Two parallel plates form the upper arm of a hydraulic robot for 400 kg. This is the far one. Datum: shoulder pivot, x toward the elbow, z to the outside of the bend. Its inner face lies 65 mm from the arm's middle.

- Pivots at (0, 0) and (1010, 0): flanged bushes, 55 mm outside.
- Cylinder pins of 40 mm at (508, 74) and (482, −42), each with up to 58 kN on this plate.
- Five round-ended cross bars, 200 × 24, with two M10 threads 120 apart: (170, 88) at 14°, (410, 201) and (630, 238) at 9.5°, (700, 52) at 0°, (832, 196) at −34.5°.
- A flat, vented outer cover: M8 at (172, 36), (175, −18), (516, 187), (568, −2), (725, 210), (875, 106), (843, 34). Vents centre on (309, 36) and (750, 124).
- Pivot covers: four M5 on 72 mm circles, from 45° at the shoulder and 75° at the elbow.
- M6 earth points at (88, −20) and (985, 78).
- Low mass; black anodised; ten a year.

The pins set the thickness. At 22 mm, 58 kN on a 40 mm pin presses with 58,000 / (40 × 22) = 66 MPa, which 7075-T6 takes easily. Below the lower pin 24 mm of metal remains. The outline simply wraps pivots, pins and cross bars, which makes the plate over 300 mm deep in the middle, so bending is no concern.

I mill it from plate on a vacuum table, outside first. The cross bars are let in by 3 mm, so the slots locate their ends. The M10 heads are sunk 10.5 mm, because the cover lies flat on the outer face.

Behind the cover's vents I take out two pockets, 150 × 96 and 102 × 96 mm, half the thickness deep. They save about 0.75 kg and give the vents some depth. The bush seats have a 2.5 mm lead-in on the inside to clear the bend of each flange. The outer edge gets a 2 mm chamfer. Anodising insulates, so a 14 mm circle round each earth thread is masked on the outer face: the 12 mm earth lugs must sit on bare metal.

The part in CadQuery (millimetres):

```python
"""Far frame."""

import math
import cadquery as cq

UPPER = 1010
GAP = 65
FRAME = 22
PIN = 50
BUSH = 55
CYLINDER_PIN = 40
SHOULDER_PIN = (508, 74)
ELBOW_PIN = (482, -42)
SPACERS = [(170, 88, 14), (410, 201, 9.5), (630, 238, 9.5), (700, 52, 0)]
BRIDGE = (832, 196, -34.5)
COVER_SCREWS = [(172, 36), (175, -18), (516, 187), (568, -2), (725, 210), (875, 106), (843, 34)]
CLEAR = {10: 11}  # ISO 273 medium
HEAD = {10: 16}  # ISO 4762
LEAD_IN = 0.5
SPACER_L = 200
SPACER_T = 24
SPACER_LET_IN = 3
SPACER_SCREWS = (-60, 60)
SLOT_ANGLE = 10
LOUVRES = [(309, 36, 138), (750, 124, 90)]  # middle and length
FRAME_EARTHS = [(88, -20), (985, 78)]
CAP_CIRCLE = 72
ELBOW_CAP_TURN = 30


def polar(r, angle):
    return r * math.cos(math.radians(angle)), r * math.sin(math.radians(angle))


def circle_of(d, count, phase=0, about=(0, 0)):
    return [(about[0] + u, about[1] + v) for u, v in (polar(d / 2, phase + 360 * k / count) for k in range(count))]


def hub(u, v, r):
    """In an outline: an arc about this centre."""
    return u, v, 0, r


def outline(workplane, *corners):
    """A closed wire through rounded corners (u, v, radius) and hubs, anticlockwise."""
    rows = [(*c, 0)[:4] for c in corners]
    headings = [
        math.atan2(b[1] - a[1], b[0] - a[0]) - math.asin((b[3] - a[3]) / math.dist(a[:2], b[:2]))
        for a, b in zip(rows, rows[1:] + rows[:1])
    ]
    turns = []
    for k, (u, v, radius, about) in enumerate(rows):
        come, go = headings[k - 1], headings[k]
        back = radius * abs(math.tan((go - come) / 2))
        start = (u - back * math.cos(come) + about * math.sin(come), v - back * math.sin(come) - about * math.cos(come))
        end = (u + back * math.cos(go) + about * math.sin(go), v + back * math.sin(go) - about * math.cos(go))
        turns.append((start, end))
    wire = workplane.moveTo(*turns[0][1])
    for start, end in turns[1:] + turns[:1]:
        wire = wire.lineTo(*start).tangentArcPoint(end, relative=False)
    return wire.close()


def cap_holes(x=0, turn=0):
    return circle_of(CAP_CIRCLE, 4, 45 + turn, (x, 0))


def spacer_holes():
    return [(x + polar(r, angle)[0], z + polar(r, angle)[1]) for x, z, angle in SPACERS + [BRIDGE] for r in SPACER_SCREWS]


inside, outside = GAP, GAP + FRAME

# The workplane lies on the outside face and looks into the metal
frame = outline(
    cq.Workplane("XZ", origin=(0, outside, 0)),
    hub(0, 0, 66), (140, -77, 60), (498, -86, 60), (730, -6, 60), hub(UPPER, 0, 62),
    (940, 144, 40), (745, 279, 50), (298, 204, 40), (220, 125, 40),
).extrude(FRAME)
frame = frame.faces(">Y").edges().chamfer(2)

# Bores, with their lead-ins on the inside face
smallest = cq.selectors.RadiusNthSelector(0)
bush_wall = (BUSH - PIN) / 2  # ISO 3547-1: a wrapped bush's flange is as thick as its wall
frame = frame.pushPoints([(0, 0), (UPPER, 0)]).circle(BUSH / 2).cutBlind(FRAME)
frame = frame.faces("<Y").edges(smallest).chamfer(bush_wall)  # clears the bend of the bush's flange
frame = frame.pushPoints([SHOULDER_PIN, ELBOW_PIN]).circle(CYLINDER_PIN / 2).cutBlind(FRAME)
frame = frame.faces("<Y").edges(smallest).chamfer(LEAD_IN)

# Pockets
for x, z, length in LOUVRES:
    pocket = (
        cq.Workplane("XZ", origin=(x, outside, z))
        .transformed(rotate=(0, 0, SLOT_ANGLE))
        .rect(length + 12, 96)
        .extrude(FRAME / 2)
        .edges("|Y")
        .fillet(12)
    )
    frame = frame.cut(pocket)

# Seats of the spacers and the bridge
for x, z, angle in SPACERS + [BRIDGE]:
    seat = (
        cq.Workplane("XZ", origin=(x, inside + SPACER_LET_IN, z))
        .slot2D(SPACER_L + 0.2, SPACER_T + 0.2, angle)
        .extrude(SPACER_LET_IN)
    )
    frame = frame.cut(seat)

# Screw holes
caps = cap_holes() + cap_holes(UPPER, ELBOW_CAP_TURN)
result = (
    frame
    .pushPoints(spacer_holes()).circle((HEAD[10] + 1) / 2).cutBlind(10.5)
    .pushPoints(spacer_holes()).circle(CLEAR[10] / 2).cutBlind(FRAME)
    .pushPoints(COVER_SCREWS).circle(8 / 2).cutBlind(FRAME)
    .pushPoints(caps).circle(5 / 2).cutBlind(13.5)
    .pushPoints(caps).circle(4.2 / 2).cutBlind(FRAME)
    .pushPoints(FRAME_EARTHS).circle(6 / 2).cutBlind(FRAME)
)
```
